This is the moving tube of a two-part telescopic boom; it carries a glass-lifting head at its nose and slides 500 mm over a fixed tube.

Datum: the head's tilt pin; X forward, Z up. The fixed tube is 50 x 90 mm, its middle 26 mm above the pin. Slideways above and below it are nominally 4.8 mm thick and are milled to fit. Drawn in, the fixed tube reaches X 8 at its top, and fixed cheeks stand behind X -686.

A 40 mm boss for the pin is welded through both sides. At the tail, on each side, guide pads need three 16 mm holes at X -644, -600 and -556, Z 26. Stiffening plates need M5 threads at X -666, -622, -578 and -534, Z 2 and 50. A hose tray needs M5 on the left at X -480, -370 and -260, Z 50.

At full reach the tube bends with 2.6 kN m at X -496. Outdoors; 40 a year.

The fixed tube with its slideways stands 90 + 2 x 4.8 = 99.6 mm high. Hollow section of 70 x 110 x 5 has an opening of 60 x 100, which leaves 0.4 mm of play, so no tube need be fabricated. It is S355. Its section modulus is about 47,000 mm³, and 2.6 kN m gives some 55 MPa.

The section is sawn square at X -676, 10 mm clear of the cheeks. The nose is sawn at 15°, from X 8 at the top to 38 underneath, and leaves metal ahead of the pin's boss.

The boss holes are 40.4 mm, so that it slips in for welding. The pads' holes lie on the tube's middle line, where bending stress is least. The M5 threads are cut straight into the 5 mm wall. A 6 mm hole underneath, behind the boss, drains water. The tube's weld seam is turned to one side, where only a pad touches, and is dressed flush there.

The model, in build123d:

```python
"""Slide tube. About its own middle line. Its seam lies in a side, where only the pad touches, and is dressed flush there."""

import math
from build123d import *

WELD_GAP = 0.4  # on the diameter of a hole that a boss is welded into
VENT = 6  # diameter of the drain hole
SPIGOT_D = 16
TILT_PIN = (816, -26)
SLIDE_W = 70
SLIDE_H = 110
SLIDE_WALL = 5
SLIDE_R = 10
SLIDE_X = (-676, 23)
NOSE_MITRE = 15
SLIDE_MID = -TILT_PIN[1]
TILT_BOSS = 40
TAIL_ROW = 24
TAIL_PITCH = 44
TAIL_EDGE = 10
DRAIN_X = -32  # behind the tilt pin's boss
TRAY_SCREWS = (-480, -370, -260)
TRAY_SCREW_Z = 50
DOWN = (Align.CENTER, Align.CENTER, Align.MAX)
CUT = Mode.SUBTRACT


def sin(angle):
    return math.sin(math.radians(angle))


def cos(angle):
    return math.cos(math.radians(angle))


def aimed(point, z, x=None):
    return Plane(point, x_dir=x, z_dir=z).location


def box_tube(w, h, wall, r, start, end):
    """Hollow section along X."""
    with BuildPart() as tube:
        with BuildSketch(Plane.YZ.offset(start)):
            RectangleRounded(w, h, r)
            RectangleRounded(w - 2 * wall, h - 2 * wall, r - wall, mode=CUT)
        extrude(amount=end - start)
    return tube.part


TAIL_X = [SLIDE_X[0] + TAIL_EDGE + k * TAIL_PITCH for k in range(4)]
TAIL_HOLES = [(x, SLIDE_MID + side * TAIL_ROW) for x in TAIL_X for side in (1, -1)]
SPIGOTS = [(x + TAIL_PITCH / 2, SLIDE_MID) for x in TAIL_X[:-1]]

with BuildPart() as tube:
    add(box_tube(SLIDE_W, SLIDE_H, SLIDE_WALL, SLIDE_R, SLIDE_X[0], SLIDE_X[1] + SLIDE_H))
    split(bisect_by=Plane((SLIDE_X[1], 0, 0), z_dir=(cos(NOSE_MITRE), 0, sin(NOSE_MITRE))), keep=Keep.BOTTOM)
    with Locations((0, 0, -SLIDE_MID)):
        Cylinder((TILT_BOSS + WELD_GAP) / 2, 2 * SLIDE_W, rotation=(90, 0, 0), mode=CUT)
        with Locations(*[aimed((x, side * SLIDE_W / 2, z), (0, side, 0)) for x, z in TAIL_HOLES for side in (1, -1)]):
            Cylinder(5 / 2, SLIDE_WALL, align=DOWN, mode=CUT)
        with Locations(*[(x, 0, z) for x, z in SPIGOTS]):
            Cylinder(SPIGOT_D / 2, 2 * SLIDE_W, rotation=(90, 0, 0), mode=CUT)
        with Locations(*[aimed((x, SLIDE_W / 2, TRAY_SCREW_Z), (0, 1, 0)) for x in TRAY_SCREWS]):
            Cylinder(5 / 2, SLIDE_WALL, align=DOWN, mode=CUT)
    with Locations((DRAIN_X, 0, 0)):
        Cylinder(VENT / 2, SLIDE_H, align=DOWN, mode=CUT)

result = tube.part
```
